This lever swings freely on a palletizing robot's elbow and passes the levelling motion from one link to the next. Datum: elbow axis, x forward, z up, y sideways from the arm's middle.

- Hub: fixed 60 mm axle; two tapered roller bearings 60 x 95 x 23 at y 239 to 262 and 270 to 293; lip seal 70 x 95 x 10 at the inner end. The axle's flange ends at y 221 and its nut at y 304. A cover closes the outer end with eight M6 on a 112 mm circle.
- Link pins, 45 mm: one 565 mm out at 154° above forward, one 385 mm out at 30°. Their flanges seat at y 268 with eight M6 on 80 mm. The link eyes end at y 205.
- Loads in the plane y 165, either way: 12 kN at the front pin, 5 kN at the rear.
- A cable stay needs two M6 at x 60, z 173 and x 156, z 191, on a face at y 266.
- The lower arm turns on the same axis, from 41° behind upright to 95° ahead of it, while the lever stays level. Beyond 135 mm from the axis it stands out past y 260, with its back 105 mm from the line of its joints.
- 300 a year, for dusty halls.

The links pull in a plane beside the lever, so it is bent sideways as well as in its own plane. At the front, 12 kN x 82 mm gives 980 N m about the middle of the plate. Ductile iron is stiff enough for that, and sand casting suits 300 a year.

The plate is 38 mm thick. Pockets 11 mm deep from both sides leave a 16 mm web between full-depth edges. That saves weight at a price: the metal goes from the faces, where it resists sideways bending best, and the edges carry nearly all of it. In the front arm this gives about 50 MPa.

The rear arm runs high, so that the lower arm, leant fully forward, passes about 20 mm under it. Its neck beside the hub, 38 x 62 mm, is the most stressed place: 5 kN square to the arm, 420 mm away, bends it in its own plane with 2.1 kN m, which gives about 86 MPa. Common ductile iron bears about 120 MPa of reversed bending even at a notch, so it holds.

The hub is 144 mm across and runs from y 224, 3 mm clear of the axle's flange, to y 308. Bearing seats 38 mm deep from each end leave an 8 mm shoulder between the outer rings. The pin bosses are 102 mm across, which puts the M6 threads in solid metal, and 61 mm long; they end 2 mm from the link eyes. Everything is drafted from one parting plane, and the bores and faces are machined.

CAD program (FreeCAD, mm):

```python
"""Bell crank."""

import math
import FreeCAD as App
import Part
from FreeCAD import Vector

Y, Z, O = Vector(0, 1, 0), Vector(0, 0, 1), Vector(0, 0, 0)
PITCH = {3: 0.5, 4: 0.7, 5: 0.8, 6: 1, 8: 1.25, 10: 1.5, 12: 1.75, 16: 2, 20: 2.5}  # ISO 261
DRILL_POINT = 118


def polar(r, angle, y=0):
    """A point in the arm's plane, at an angle above the way forward."""
    return Vector(r * math.cos(math.radians(angle)), y, r * math.sin(math.radians(angle)))


def ring(at, circle, count):
    """Evenly spaced points on a bolt circle in the arm's plane."""
    return [at + polar(circle / 2, k * 360 / count) for k in range(count)]


def drill_tip(r, depth):
    return [(r, -depth), (0, -depth - r / math.tan(math.radians(DRILL_POINT / 2)))]


# Each cut is its points, its direction out of the metal, and its wall as (radius, height).
def drilled(at, out, d, depth):
    return at, out, [(d / 2, 0), *drill_tip(d / 2, depth)]


def tapped(at, out, d, full):
    pitch = PITCH[d]
    core = (d - pitch) / 2
    return at, out, [(d / 2, 0), (d / 2, -full), (core, -full), *drill_tip(core, full + 3 * pitch)]


def seat(at, out, d, depth, lead=1):
    """A bore that something fits, with its lead-in chamfer."""
    r = d / 2
    return at, out, [(r + lead, 0), (r, -lead), (r, -depth), (0, -depth)]


def sunk(at, out, d, depth):
    """A counterbore, spot face or clearance bore."""
    return at, out, [(d / 2, 0), (d / 2, -depth), (0, -depth)]


REAR_LEG, FRONT_LEG = polar(565, 154), polar(385, 30)  # the short sides of the two levelling parallelograms
LINK_Y = 165
DRAFT = 2
CLAMP_HOLE = 8
LINK_SEAL = (45, 62, 8)
MAIN_BEARING = (60, 95, 23, 16)
HOUSING_FIT = 0.03
EYE_D = 102
EYE_W = 80
BOSS_L = 61
SIDE_GAP = 2
EYE_FAR = LINK_Y + EYE_W / 2
PIN_FACE = BOSS_L + SIDE_GAP + EYE_W / 2  # from a link's middle to the face that carries its pin
CAP_CIRCLE = 80
BIG_CAP_CIRCLE = 112
CAP_SCREWS = 8
CAP_M = 6
PIN_D = LINK_SEAL[0]


def cap_taps(centres, out, circle=CAP_CIRCLE):
    return tapped([p for at in centres for p in ring(at, circle, CAP_SCREWS)], out, CAP_M, 15)


HUB_D, HUB_Y, HUB_SEAT, CRANK_PARTING, CRANK_T = 144, (224, 308), 38, 247, 38
BELL = [(0, -62, 60), (345, 150, 20), (322, 235, 20), (-10, 172, 300), (-502, 292, 20), (-516, 203, 20), (-78, 126, 24), (-72, -20, 40)]
BELL_POCKETS = [[(75, 55, 8), (255, 160, 8), (250, 196, 8), (-5, 148, 100), (-65, 160, 8), (-55, 85, 8), (20, 92, 60)],
                [(-110, 152, 6), (-110, 172, 6), (-435, 252, 8), (-440, 214, 8)]]
BELL_CLAMPS = [drilled([Vector(x, CRANK_PARTING + CRANK_T / 2, z) for x, z in ((170, 72), (-87, 158))], Y, CLAMP_HOLE, CRANK_T)]
STAY_SCREWS = [Vector(x, CRANK_PARTING + CRANK_T / 2, z) for x, z in ((60, 173), (156, 191))]
BELL_CUTS = [*(seat([Y * y], out, MAIN_BEARING[1] - HOUSING_FIT, HUB_SEAT) for y, out in zip(HUB_Y, (Y * -1, Y))),
             sunk([Y * (HUB_Y[1] - HUB_SEAT)], Y, 86, HUB_Y[1] - HUB_Y[0] - 2 * HUB_SEAT),
             seat([leg + Y * (LINK_Y + PIN_FACE) for leg in (REAR_LEG, FRONT_LEG)], Y, PIN_D, BOSS_L),
             cap_taps([leg + Y * (LINK_Y + PIN_FACE) for leg in (REAR_LEG, FRONT_LEG)], Y), cap_taps([Y * HUB_Y[1]], Y, BIG_CAP_CIRCLE),
             tapped(STAY_SCREWS, Y, 6, 12)]


def outline(points, y, inset=0):
    """A wire at y through counterclockwise corners (x, z, radius), moved inwards by the inset."""
    corners, runs = [Vector(p[0], y, p[1]) for p in points], []
    for k, here in enumerate(corners):
        r = points[k][2]
        back = (corners[k - 1] - here).normalize()
        on = (corners[(k + 1) % len(corners)] - here).normalize()
        half = back.getAngle(on) / 2
        middle = (back + on).normalize()
        centre = here + middle * (r / math.sin(half))
        arc = [here + back * (r / math.tan(half)), here + middle * (r / math.sin(half) - r), here + on * (r / math.tan(half))]
        convex = on.x * back.z - on.z * back.x > 0
        scale = (r - inset if convex else r + inset) / r
        runs.append([centre + (p - centre) * scale for p in arc])
    edges = []
    for run, following in zip(runs, runs[1:] + runs[:1]):
        edges.append(Part.Arc(*run).toShape())
        edges.append(Part.LineSegment(run[-1], following[0]).toShape())
    return Part.Wire(edges)


def drafted(points, y, length, edge, taper=DRAFT):
    """A drafted block from y, along Y by a signed length, with the edges of its far end rounded."""
    end = y + length
    inset = abs(length) * math.tan(math.radians(taper))
    solid = Part.makeLoft([outline(points, y), outline(points, end, inset)], True, True)
    return solid.makeFillet(edge, [e for e in solid.Edges if all(abs(v.Point.y - end) < 1e-4 for v in e.Vertexes)])


def boss(at, d, ends):
    """The two halves of a round boss between two levels, drafted both ways from the parting."""
    halves = []
    for end in ends:
        length = abs(end - CRANK_PARTING)
        way = Y if end > CRANK_PARTING else Y * -1
        halves.append(Part.makeCone(d / 2, d / 2 - length * math.tan(math.radians(DRAFT)), length, at + Y * CRANK_PARTING, way))
    return halves


def machine(piece, cuts):
    """Takes holes, counterbores and seats out of a piece."""
    for points, out, wall in cuts:
        profile = [O] + [Vector(r, 0, z) for r, z in wall] + [O]
        tool = Part.Face(Part.makePolygon(profile)).revolve(O, Z, 360)
        turn = App.Rotation(Z, out)
        piece = piece.cut([tool.transformed(App.Placement(at, turn).toMatrix()) for at in points])
    return piece.removeSplitter()


def bell_crank_casting():
    web = drafted(BELL, CRANK_PARTING, -CRANK_T / 2, edge=4)
    web = web.fuse(drafted(BELL, CRANK_PARTING, CRANK_T / 2, edge=4)).removeSplitter()
    for out in (1, -1):
        for pocket in BELL_POCKETS:
            web = web.cut(drafted(pocket, CRANK_PARTING + out * CRANK_T / 2, -out * 11, edge=4, taper=5))
    bosses = boss(O, HUB_D, HUB_Y)
    for leg in (REAR_LEG, FRONT_LEG):
        bosses += boss(leg, EYE_D, (EYE_FAR + SIDE_GAP, LINK_Y + PIN_FACE))
    return web.multiFuse(bosses).removeSplitter()


result = machine(bell_crank_casting(), BELL_CLAMPS + BELL_CUTS)
Part.show(result)
```
